Design the outer bearing support of a rover's suspension crank.
- Datum: the crank's axis, which runs along y (outward), where it crosses the plane of the floor tray's outer edge. x runs toward the vehicle's near end, z up.
- Bearing: a flanged bronze bush, 14 mm outside, 6 mm long under its flange. A thrust washer, 24 mm across, runs against the support's inner face at y = 36.7.
- The crank's end float must be adjustable by 1 mm each way.
- Tray: underside at z = −53, with M5 threads at (x, y) = (−50, −18), (−37, −33) and (−50, −48).
- A battery pan hangs 25 mm below the tray, where x is below −60 and y below −10. Its nearest fixing tab lies against the tray's underside and reaches x = −43.5 and y = −63.
- A spring moves above: stay under z = 45.
- Load: 300 N along x at the bush.
- Sand and stones. 4 a year.

A bush 37 mm outside the tray's edge has to be held from threads under the tray, so the natural shape is an L: an upright blade and a foot. Bending gives it in one piece from 6.35 mm 5052-H32, an alloy that takes the 8 mm inside radius. The thickness also seats the bush's full 6 mm.

The foot is 65 wide at the bend, then steps round the battery pan with 3 mm to spare and runs inward to the last screw. Its three holes are slots, 2 mm between centres along y. Sliding the ear in them sets the crank's end float.

The blade leans from the foot to the bush. At the bend, 300 N x 44 mm = 13.2 N m acts on a section modulus of 6.35 x 65²/6 = 4470 mm³, which gives 3 MPa. The foot works harder, because there the load twists it: beside the pan, 300 N x 56 mm = 16.8 N m on 0.3 x 39 x 6.35² = 472 mm³ gives 36 MPa of shear. 5052-H32 yields in shear at about 110 MPa, so it holds. The 14 mm seat is reamed after bending, so the bend's error doesn't tilt or shift it.

CAD program (CadQuery, mm):

```python
"""Pivot ear a.

Here x counts from the rover's middle, y up from the floor, and z inward from the ear's outer face.
The brief's datum lies at (200, 330, 43).
"""

from math import radians, sin
import cadquery as cq

EAR_T = 6.35
EAR_BEND = 8
TRAY_Z = 277
PAN_X = 140
CRANK_X = 200
CRANK_Z = 330
EAR_Y, EAR_FOOT, EAR_SCREWS = 398, (117, 182), [(150, 337), (163, 322), (150, 307)]
EAR_OUTLINE = [(222, 319), (222, 352), (179, 352)]
BUSH_D = 14
CLEAR = {3: 3.4, 4: 4.5, 5: 5.5, 8: 8.2}

near, far = EAR_FOOT
hinge_y, hinge_z = TRAY_Z + EAR_BEND, EAR_T + EAR_BEND
root = hinge_y + 1

# The upright plate, with the bore for the crank's bush
upright = (
    cq.Workplane("XY")
    .polyline([(far, hinge_y), (far, root), *EAR_OUTLINE, (near, root), (near, hinge_y)])
    .close()
    .extrude(EAR_T)
    .edges("|Z and (>X or >Y)")
    .fillet(4)
    .pushPoints([(CRANK_X, CRANK_Z)])
    .circle(BUSH_D / 2)
    .cutThruAll()
)

# The foot folds under the tray, and its slots set the crank's end float
foot = (
    cq.Workplane("XZ", origin=(0, TRAY_Z, 0))
    .polyline([
        (near, hinge_z), (near, 50), (PAN_X + 3, 50),
        (PAN_X + 3, 102), (far, 102), (far, hinge_z),
    ])
    .close()
    .extrude(EAR_T)
    .edges("|Y and (not <Z)")
    .fillet(4)
    .pushPoints([(x, EAR_Y - y) for x, y in EAR_SCREWS])
    .slot2D(2 + CLEAR[5], CLEAR[5], 90)
    .cutThruAll()
)

# The square bend between them
outer, inner = (r * sin(radians(45)) for r in (EAR_BEND + EAR_T, EAR_BEND))
bend = (
    cq.Workplane("YZ", origin=(near, 0, 0))
    .moveTo(hinge_y, 0)
    .threePointArc((hinge_y - outer, hinge_z - outer), (TRAY_Z - EAR_T, hinge_z))
    .lineTo(TRAY_Z, hinge_z)
    .threePointArc((hinge_y - inner, hinge_z - inner), (hinge_y, EAR_T))
    .close()
    .extrude(far - near)
)

result = upright.union(bend).union(foot)
```
